Thumb latch in the end cap of a drone's slide-in battery, right side. It clicks home by itself, and pressing it inward frees the pack.

Datum in mm: x outward from the pack's mid-plane, y aft from the cap's front rim, z from mid-height.
- Cap side wall: x 24.1 to 25.2, open from z −14.9 to 10.4. Its rear wall begins at y 7.8.
- Guides above z 11.85 and below z −16.05.
- A rib at x 20.5 (z −6.4 to 6.6) ends the inward stroke and seats a spring of 3.6 outside diameter, at y 3.9, z 0.1. The spring gives 4.6 N at 7.7 long and 7.4 N pressed.
- Aircraft: the battery mouth's side is at x 25.6. Below z −10.4 a wall with its front face at y 6.95 can be caught. The thumb opening spans z −10.4 to 10.6.
- Hold 18 N pulling aft.
- Material near cells: UL 94 V-0.
- 15,000 a year.

Pad, tooth, guides and spring pocket fit in one injection moulding. The place beside the cells calls for V0-grade PC-ABS.

The tooth sits below the thumb opening, where the aircraft's wall remains. It reaches x 26.9, so 1.3 mm of its 4 mm height catches the wall: 18 N / 5.2 mm² = 3.5 MPa. Its square back stops 0.2 mm short of the wall, and its front slopes, so that sliding the pack in pushes the latch inward.

The body's heel stands 1.8 mm from the rib. That stroke draws the tooth back to x 25.1, which is 0.5 mm clear of the mouth.

Two feet, one above and one below the opening, lie behind the cap's wall. They keep the spring from pushing the latch out, and they slide between the guides. With a foot on each side of the spring, the latch goes in straight when the thumb presses the middle of the pad.

Sliding the pack in is another matter. The mouth then pushes on the tooth, 12.9 mm below the spring, and the latch is guided only from the feet's inner ends at x 19.6 to the cap's outer face at x 25.2, which is 5.6 mm. At a friction of 0.3 that bears a lever of 5.6 / (2 × 0.3) = 9.3 mm, so a latch that filled its guides would tip, bind and not click home by itself. The top of the upper foot therefore lies at z 11.5, 0.35 mm below its guide, and the latch tips freely about it. The tooth has to go in 1.3 mm, and 0.08 mm more for the foot's play behind the wall. Its upper end lies 22.3 mm below the top of the foot, so that takes 1.38 / 22.3, or 3.5°. The foot's inner end then rises 4.4 × sin 3.5° = 0.27 mm and stays off the guide.

The same tilt lowers the pad's outer edge by 0.3 mm, which is all the gap that the pad has at the top of the thumb opening. At the bottom it therefore has 0.6 mm.

The 1.4 mm pad carries small raised dots for grip. Pockets on either side of the spring keep the section thin for moulding.

The part in FreeCAD (millimetres):

```python
"""Right latch, in the aircraft's coordinates: outward is negative x, and the brief's zero lies at y 198.2, z 69.4."""

import math
import FreeCAD as App
import Part
from FreeCAD import Vector

DRAFT = 1.0
BACK_END = 207
LATCH_NOTCH = (198.2, 59, 80)  # from y, low z, high z
PACK_RIM = 198.2
PACK_BACK = 207.3
PACK_HALF = (25.2, 19.2)
PACK_WALL = 1.1
LATCH_TRAVEL, LATCH_HEEL, LATCH_PAD, LATCH_STOP, TOOTH_Z = 1.8, 22.3, (28.2, 29.6), (63, 76), (54.6, 58.6)
KEEPER_Z, KEEPER_X = ((53.4, 54.6), (79.7, 81.2)), 19.6  # the two feet of a latch behind the cap's wall
LATCH_SPRING = (0.4, 3.6, LATCH_PAD[0] - LATCH_HEEL + LATCH_TRAVEL)
TIP_ROOM = 0.3  # off the upper foot's top and the pad's lower edge, so that the latch can tip as the pack slides in


def point(u, v, level, axis):
    return Vector(*{"x": (level, u, v), "y": (u, level, v), "z": (u, v, level)}[axis])


def outline(corners, level, axis="z", inset=0.0):
    """A closed wire across an axis through corners (u, v) or (u, v, radius), moved inward by inset."""
    flat = [Vector(c[0], c[1], 0) for c in corners]
    hand = math.copysign(1, sum(a.cross(b).z for a, b in zip(flat, flat[1:] + flat[:1])))
    runs = []
    for k, corner in enumerate(flat):
        come = (corner - flat[k - 1]).normalize()
        go = (flat[(k + 1) % len(flat)] - corner).normalize()
        here = corner + Vector(-come.y - go.y, come.x + go.x, 0) * (hand * inset / (1 + come.dot(go)))
        run = [here]
        if len(corners[k]) > 2 and corners[k][2]:
            radius = max(corners[k][2] - inset * math.copysign(1, hand * come.cross(go).z), 0.1)
            half = math.acos(come.dot(go)) / 2
            reach = radius * math.tan(half)
            run = [here - come * reach, here + (go - come).normalize() * (radius * (1 / math.cos(half) - 1)), here + go * reach]
        runs.append([point(p.x, p.y, level, axis) for p in run])
    edges = []
    for run, following in zip(runs, runs[1:] + runs[:1]):
        if len(run) > 1:
            edges.append(Part.Arc(*run).toShape())
        edges.append(Part.LineSegment(run[-1], following[0]).toShape())
    return Part.Wire(edges)


def drawn(corners, start, end, axis="z", draft=0.0, inset=0.0):
    """The outline extruded from start to end, narrowing by the draft angle."""
    first = outline(corners, start, axis, inset)
    if not draft:
        return Part.Face(first).extrude(point(0, 0, end - start, axis))
    last = outline(corners, end, axis, inset + abs(end - start) * math.tan(math.radians(draft)))
    return Part.makeLoft([first, last], True, True)


def oblong(u0, u1, v0, v1, radius=0.0):
    return [(u0, v0, radius), (u1, v0, radius), (u1, v1, radius), (u0, v1, radius)]


def peg(at, d, start, end, axis, draft):
    """A round of diameter d at start that narrows toward end by the draft angle."""
    length = abs(end - start)
    return Part.makeCone(d / 2, d / 2 - length * math.tan(math.radians(draft)), length, point(*at, start, axis), point(0, 0, end - start, axis))


CAP_INSIDE = PACK_BACK - 1.3
LATCH_Y = (PACK_RIM + 0.15, CAP_INSIDE - 0.1)
LATCH_Z = sum(LATCH_STOP) / 2
LATCH_EDGES = (LATCH_NOTCH[1] + 0.3 + TIP_ROOM, LATCH_NOTCH[2] - 0.3)
TOOTH_BACK = 204.95


def latch_outline(back, radius):
    low, high = LATCH_EDGES
    return [(LATCH_Y[0], low, 1.7), (back, low, radius), (back, high, radius), (LATCH_Y[0], high, 1.7)]


def latch_part():
    """The left latch: its tooth stands in front of the aircraft's wall, and its spring lies between its two feet."""
    front, back = LATCH_Y
    wall = PACK_HALF[0] - PACK_WALL - 0.08
    tooth = [(LATCH_HEEL, front), (24.6, front), (25.2, front + 2), (26.9, TOOTH_BACK - 1.5), (26.9, TOOTH_BACK), (25.3, TOOTH_BACK), (25.3, back), (LATCH_HEEL, back)]
    latch = drawn(latch_outline(BACK_END - 0.4, 0.6), *LATCH_PAD, "x", DRAFT)
    pegs = [peg((y, z), 1.5, LATCH_PAD[1], LATCH_PAD[1] + 0.3, "x", 45) for k, z in enumerate(61.5 + 1.6 * n for n in range(11)) for y in ((200.5, 202.5, 204.5), (201.5, 203.5))[k % 2]]
    latch = latch.fuse(pegs).removeSplitter()
    latch = latch.fuse(drawn(latch_outline(back, 0), LATCH_PAD[0], LATCH_HEEL, "x", 0.5)).removeSplitter()
    latch = latch.fuse(drawn(tooth, *TOOTH_Z)).removeSplitter()
    latch = latch.fuse(drawn(oblong(LATCH_HEEL, 25.2, front + 2.1, back - 2.1), TOOTH_Z[1], LATCH_NOTCH[1] + 1)).removeSplitter()
    feet = [drawn(oblong(front + 1.8, back, low - 0.2 * (low > LATCH_Z), high + (0.05 if low < LATCH_Z else -TIP_ROOM)), wall, KEEPER_X, "x", 0.6) for low, high in KEEPER_Z]
    latch = latch.fuse(feet).removeSplitter()
    latch = latch.cut(peg(((front + back) / 2, LATCH_Z), LATCH_SPRING[1] + 0.4, LATCH_PAD[0], 20, "x", -0.5))
    pockets = [drawn(oblong(front + 1.3, back - 1.3, z0, z1, 0.5), LATCH_PAD[0], 20, "x", -0.5) for z0, z1 in ((61.2, LATCH_Z - 3.4), (LATCH_Z + 3.4, LATCH_EDGES[1] - 1.5))]
    return latch.cut(pockets).removeSplitter()


result = latch_part().mirror(Vector(0, 0, 0), Vector(1, 0, 0))
Part.show(result)
```
